- Seals a round cable of 10 to 14 mm inside a cable gland, against 5 bar of water, from -40 to +100 °C.
- Datum: floor of the ring-shaped channel in the gland body where the seal stands.
- Channel, inner side: a rim 2 mm high, 15.45 mm in diameter up to 1.4 mm, then narrowing to 14.9 mm at its top.
- Channel, outer side: 18.1 mm in diameter up to 2 mm, with a 0.3 mm bevel at the floor.
- From 1.2 mm up, slots part that side into flexible fingers, which surround the seal: 17.8 mm inside at 7.5 mm, 17.6 mm at their tips at 9 mm.
- When the gland is tightened, the finger tips close to about 13.3 mm inside.
- Water can reach the outside of the seal between the fingers, so the channel must seal too.
- Pushed in by hand past the finger tips; the cable is threaded through afterwards.
- 200,000 a year.

Two seals are needed from one ring: on the cable and in the channel. The wall is 1.7 mm, which serves both. In the 1.325 mm channel it is squeezed by 22 %. With the fingers closed to 13.3 mm, the rubber keeps its 86 mm² of section, so the bore shrinks to about √(13.3² - 4 x 86 / π) = 8.2 mm, past the thinnest cable.

The bore is 14.4 mm, which lets a 14 mm cable slide through. At 9 mm long, the sleeve ends level with the finger tips.

Each end of the bore is chamfered 0.7 mm, opening it to 15.8 mm. That is wider than the rim, so the foot finds its way over it. Both ends are alike, so it can't be fitted upside down, and the upper chamfer guides the cable.

EPDM suits water and the temperature range. The sleeve is compression moulded, with the parting lines at the end bevels so that no flash lies on a sealing face.

CAD program (build123d, mm):

```python
"""Sleeve."""

from build123d import *

SLEEVE_D, SLEEVE_H = 17.8, 9
SLEEVE_BORE, SLEEVE_FLARE, SLEEVE_BEVEL = 14.4, 0.7, 0.3  # as moulded, for cables of 10 to 14

with BuildPart() as sleeve:
    with BuildSketch(Plane.XZ) as section:  # alike at both ends: one flare finds the body's rim, the other the cable
        with Locations((SLEEVE_BORE / 2, 0)):
            Rectangle((SLEEVE_D - SLEEVE_BORE) / 2, SLEEVE_H, align=Align.MIN)
        chamfer(section.vertices().group_by(Axis.X)[0], SLEEVE_FLARE)
        chamfer(section.vertices().group_by(Axis.X)[-1], SLEEVE_BEVEL)
    revolve(axis=Axis.Z)

result = sleeve.part
```
